Half of the vehicle's outer skin. Fitters slide it off sideways, under the deck and the lifting, turning top plate, which both stay on.

Datum: vehicle centre, x lengthwise, heights from the floor. Base plate and deck are 1,600 x 1,220 with 100 mm corners; the skin stands between them, from 36.4 to 283.1. It covers the side at -y, the end at -x up to y = 432, and the end at +x up to y = -432.5.

- Side openings (x, height, size): -467, 223, 142 x 58; -244, 223, 188 x 58; 0, 173, 210 x 156.
- Lights round both corners: 36 high at 204, reaching 152 along each face.
- Frame screws M8: x = ±425, height 104.
- Bumper threads M6, height 52: x = ±60, ±340, ±620; end y = 0, ±390. Its lead, 9 mm: y = 350.
- End at -x: aerials 16.5, y = ±150, height 207; speaker lead 14 and two 4.5 at y = ±30, height 190.

Frame stops back it after 5 mm. 60 a year.

At 60 a year the skin is sheet work: 1.9 mm DC01, cut flat by laser with every opening in it, then rolled at two corners. The blank is about 2.73 m long and 247 mm high. It weighs 10 kg before the openings are cut, so it can be lifted off by hand.

The U shape lets it leave sideways, because both end faces run along the direction in which it slides. The corners are rolled to 100 mm outside, to follow base plate and deck.

The sheet is too thin for an M6 thread, so the nine bumper points are 8.7 mm holes for pressed-in nuts. Knocks go on to the frame stops, so the sheet need not be thicker. The two frame screws get 9 mm holes.

Fitters grip the rim and the openings, so those edges are broken by 0.3 mm on both faces. The piece is too large to tumble, and this is done by hand before painting.

CAD program (CadQuery, mm):

```python
"""Control shell."""

import cadquery as cq

SHEET = 1.9
BASE_T = 6.35
CLEAR = {3: 3.4, 4: 4.5, 5: 5.5, 6: 6.6, 8: 9, 10: 11, 12: 13.5}  # clearance holes, ISO 273
EDGE_BREAK = 0.3  # on the cut edges that a hand meets
SIDES = (1, -1)  # left, right; +x is the charging end
LENGTH = 1600
WIDTH = 1220
CORNER_R = 100
END, SIDE = LENGTH / 2, WIDTH / 2
GROUND_GAP = 30
BASE_TOP = GROUND_GAP + BASE_T
DECK_TOP = 285
SHELL_TOP = DECK_TOP - SHEET
SEAM_Y = 432
SEAM_GAP = 0.5
SHELL_SCREW_X, SHELL_SCREW_Z = 425, 104
LIGHT_Z, LIGHT_H, LIGHT_REACH = 204, 36, 152
PANEL_Z, PANEL_H = 223, 58
STOP_X = -467
STOP_W = 142
BUTTON_X = -244
BUTTON_W = 188
SCREEN_Z = 173
SCREEN_POCKET_W = 210
SCREEN_POCKET_H = 156
SPEAKER_Z = 190
SPEAKER_HOLES = [(-30, 0), (30, 0)]
AERIAL_Y = 150
AERIAL_Z = 207
BUMPER_Z = 52
BUMPER_SCREWS_X, BUMPER_SCREWS_Y, BUMPER_LEAD_Y = (60, 340, 620), (-390, 0, 390), 350
GROMMET_HOLE = 9
CLINCH_HOLE = {5: 6.4, 6: 8.7}


def shell_half(openings, end_holes):
    """One end and one side of the shell with two rolled corners, as it lies at -x and -y."""
    inner_r = CORNER_R - SHEET
    half = (
        cq.Workplane("XY", origin=(0, 0, BASE_TOP))
        .moveTo(-END, SEAM_Y)
        .lineTo(-END, -SIDE + CORNER_R)
        .tangentArcPoint((CORNER_R, -CORNER_R))
        .lineTo(END - CORNER_R, -SIDE)
        .tangentArcPoint((CORNER_R, CORNER_R))
        .lineTo(END, -SEAM_Y - SEAM_GAP)
        .lineTo(END - SHEET, -SEAM_Y - SEAM_GAP)
        .lineTo(END - SHEET, -SIDE + CORNER_R)
        .tangentArcPoint((-inner_r, -inner_r))
        .lineTo(-END + CORNER_R, -SIDE + SHEET)
        .tangentArcPoint((-inner_r, inner_r))
        .lineTo(-END + SHEET, SEAM_Y)
        .close()
        .extrude(SHELL_TOP - BASE_TOP)
    )
    lights = (
        cq.Workplane("XY", origin=(0, 0, LIGHT_Z))
        .pushPoints([(s * END, -SIDE) for s in SIDES])
        .box(2 * LIGHT_REACH, 2 * LIGHT_REACH, LIGHT_H)
    )

    side = cq.Workplane("XZ", origin=(0, -SIDE, 0))
    for u, z, w, h in openings:
        side = side.moveTo(u, z).rect(w, h)
    side = (
        side.pushPoints([(s * SHELL_SCREW_X, SHELL_SCREW_Z) for s in SIDES])
        .circle(CLEAR[8] / 2)
        .pushPoints([(s * x, BUMPER_Z) for s in SIDES for x in BUMPER_SCREWS_X])
        .circle(CLINCH_HOLE[6] / 2)
        .extrude(-SHEET)
    )

    end = cq.Workplane("YZ", origin=(-END, 0, 0))
    for d, u, z in [*end_holes, (GROMMET_HOLE, BUMPER_LEAD_Y, BUMPER_Z)]:
        end = end.moveTo(u, z).circle(d / 2)
    end = (
        end.pushPoints([(y, BUMPER_Z) for y in BUMPER_SCREWS_Y])
        .circle(CLINCH_HOLE[6] / 2)
        .extrude(SHEET)
    )
    return half.cut(lights).cut(side).cut(end)


def is_rim(edge):
    """A long edge of a skin, but no round hole and no line where a bend meets a flat."""
    c = edge.Center()
    at_bend = abs(abs(c.x) - (END - CORNER_R)) < 0.01 or abs(c.y + SIDE - CORNER_R) < 0.01
    return edge.Length() > 2 * SHEET and not edge.IsClosed() and not at_bend


def deburred_shell(blank):
    """Each half is handled when it slides off, so its rim and its openings are broken on both sides, by hand, before coating."""
    return blank.edges().filter(is_rim).chamfer(EDGE_BREAK)


def control_shell_blank():
    return shell_half(
        [
            (STOP_X, PANEL_Z, STOP_W, PANEL_H),
            (BUTTON_X, PANEL_Z, BUTTON_W, PANEL_H),
            (0, SCREEN_Z, SCREEN_POCKET_W, SCREEN_POCKET_H),
        ],
        [(16.5, s * AERIAL_Y, AERIAL_Z) for s in SIDES]
        + [(14, 0, SPEAKER_Z)]
        + [(CLEAR[4], u, SPEAKER_Z) for u, _ in SPEAKER_HOLES],
    )


result = deburred_shell(control_shell_blank())
```
